A thumb rolls this lever sideways on a hand mixer's handle through four settings 34 degrees apart: burst, off, 1 and 2. Along its axis, from the middle of a 10.8 mm wide window that it must always fill, it has a 5.2 mm bearing 11 mm ahead and a 7.3 mm one 7 mm behind, and 13 mm behind it carries a 0.3 mm thick wiper with two 1.9 mm holes 5 mm apart. A plunger 2.1 mm thick with an R0.8 nose presses up at 6.35 mm ahead with 5 to 7.5 N; it must hold off, 1 and 2 and drive burst back to off. The eject slide's bolt, 2.3 mm wide, lies 2.8 to 5.2 mm below the axis at 8.5 to 10.8 mm ahead and drops 7 mm: only at off may it pass, and then the lever must stay locked. Fixed stops stand 5.5 mm above the axis and 5.5 mm to each side; the thumb may push with 60 N.

Four jobs share one axis here, so I mould them as one piece in flame-retardant polycarbonate, stiff enough for thin axles beside live parts.

A drum of 12 mm radius and 10 mm width fills the window at any angle, and a ball-shaped knob stands out to 14.6 mm. In front lies the cam. Its notches are at 7.5 mm radius and the crests at 9.8 mm. Toward burst there is no notch but a ramp up to 11.8 mm, down which the plunger drives the lever home. The 2.3 mm crest beyond off is there to catch it. Two horns meet the stops.

A ring of 5.7 to 7.4 mm radius surrounds the bolt, with one 3.2 mm gap that is below it at off. Jaws beside the gap reach out to 11 mm, so the bolt still locks the lever at full drop. A mould slide forms the track behind them.

The axles are cored against sinks. Two studs on the rear end are staked hot over the wiper.

The part in CadQuery (millimetres):

```python
"""Speed lever. The origin is on its axis at the drum's front face, 5 mm ahead of the window's middle.
z points to the rear and x to the knob, which stands upright midway between off and 1. M is burst, 0 is off."""

from math import cos, radians, sin
import cadquery as cq

STROKE = 7
DRUM_R = 12
DRUM_W = 10
CROWN = 0.4
KNOB_R = 14.6
KNOB_D = 9.6
STEP = 34
SPEEDS = {"M": 1.5 * STEP, "0": 0.5 * STEP, "1": -0.5 * STEP, "2": -1.5 * STEP}
PIVOT_D = 5
AXLE_D = 7
AXLE_L = 18
CHEEK = 1.6
CAM_T, NOTCH_R, CREST_R, RAMP_R, HORN_R, HORN = 3.1, 7.5, 9.8, 11.8, 10.6, 110  # the crest catches the lever at 0 when it springs back from M
LOCK_R = (5.7, 7.4)
LOCK_H = 5.4
BOLT_W = 2.3
BOLT_R = 4
JAW_R, JAW_SPAN, JAW_PLAY = BOLT_R + STROKE, 10, 0.3  # two jaws beside the ring's gap bar the lever down to the end of the button's stroke
WIPER_T = 0.3
STUD_X, STUD_D, STUD_HEAD = 2.5, 1.8, (2.6, 0.4)
STOP_Y, STOP_H = 5.5, HORN_R * cos(radians(HORN - SPEEDS["M"]))  # where the cam's horns end the lever's travel


def polar(r, angle):
    return r * cos(radians(angle)), r * sin(radians(angle))


def cone(bottom_r, top_r, height, z):
    """An upright cone with its bottom at z."""
    return cq.Solid.makeCone(bottom_r, top_r, height, cq.Vector(0, 0, z))


def studs(d, height, z):
    return (
        cq.Workplane("XY", origin=(0, 0, z))
        .pushPoints([(-STUD_X, 0), (STUD_X, 0)])
        .circle(d / 2)
        .extrude(height)
    )


def lever_blank(stud_h):
    """A crowned drum with a thumb knob."""
    under = {speed: 180 - angle for speed, angle in SPEEDS.items()}
    drum = (
        cq.Workplane("XZ")
        .moveTo(-DRUM_R, 0)
        .threePointArc((-DRUM_R - CROWN, DRUM_W / 2), (-DRUM_R, DRUM_W))
        .lineTo(0, DRUM_W)
        .lineTo(0, 0)
        .close()
        .revolve(360, (0, 0, 0), (0, 1, 0))
    )
    knob = cq.Workplane(
        cq.Plane(origin=(KNOB_R - KNOB_D / 2, 0, DRUM_W / 2), xDir=(-1, 0, 0), normal=(0, 0, 1))
    ).sphere(KNOB_D / 2)
    core = (  # cored out
        cq.Workplane("XY", origin=(0.5, 0, DRUM_W))
        .circle(DRUM_R - 1.9)
        .extrude(CHEEK - DRUM_W, taper=1)
    )

    # cam: notches for 0, 1 and 2, a ramp that sends M back to 0, and two horns
    steps = [(RAMP_R, under["M"] - 4), (NOTCH_R, under["0"]), *((r, under[speed] + a) for speed in "12" for r, a in ((CREST_R, -STEP / 2), (NOTCH_R, 0)))]
    cam = cq.Workplane("XY").moveTo(*polar(*steps[0]))
    for (r0, a0), (r1, a1) in zip(steps, steps[1:]):
        cam = cam.threePointArc(polar((r0 + r1) / 2, (a0 + a1) / 2), polar(r1, a1))
    c, s = polar(1, SPEEDS["M"])
    u = STOP_H * c - (STOP_Y - 0.5) * s
    v = STOP_H * s + (STOP_Y - 0.5) * c
    cam = (
        cam.lineTo(*polar(HORN_R, -HORN))
        .lineTo(u, -v)
        .lineTo(u, v)
        .lineTo(*polar(HORN_R, HORN))
        .close()
        .extrude(-CAM_T)
        .cut(cq.Workplane("XY").circle(LOCK_R[0] + 0.5).extrude(-CAM_T))
    )

    jaws = (  # the jaws; the plunger runs behind them
        cq.Workplane("XY", origin=(0, 0, -CAM_T))
        .center((JAW_R + LOCK_R[0]) / 2, 0)
        .rect(JAW_R - LOCK_R[0], JAW_SPAN)
        .extrude(-(LOCK_H - CAM_T - JAW_PLAY))
        .rotate((0, 0, 0), (0, 0, 1), under["0"])
    )
    gap = (
        cq.Workplane("XY", origin=(0, 0, -CAM_T))
        .center(LOCK_R[1], 0)
        .rect(8, BOLT_W + 0.9)
        .extrude(-LOCK_H)
        .rotate((0, 0, 0), (0, 0, 1), under["0"])
    )

    return (
        drum.union(knob)
        .cut(core)
        .union(cam)
        .union(jaws)
        # the ring that bars the ejector, open at 0
        .union(cone(LOCK_R[1] - 0.05, LOCK_R[1], LOCK_H, -LOCK_H))
        .cut(cone(LOCK_R[0] + 0.05, LOCK_R[0], LOCK_H, -LOCK_H))
        .cut(gap)
        # cored axle and pivot
        .union(cone(AXLE_D / 2 + 0.15, AXLE_D / 2, AXLE_L, 0))
        .cut(cone(1.3, 1.45, 12, AXLE_L - 12))
        .union(studs(STUD_D, stud_h, AXLE_L))
        .union(cone(PIVOT_D / 2 - 0.02, PIVOT_D / 2 + 0.05, LOCK_H + 2, -LOCK_H - 2))
        .cut(cone(1.15, 1, 10.5, -LOCK_H - 2))
    )


# the studs, staked hot over the wiper
result = lever_blank(WIPER_T).union(studs(STUD_HEAD[0], STUD_HEAD[1], AXLE_L + WIPER_T))
```
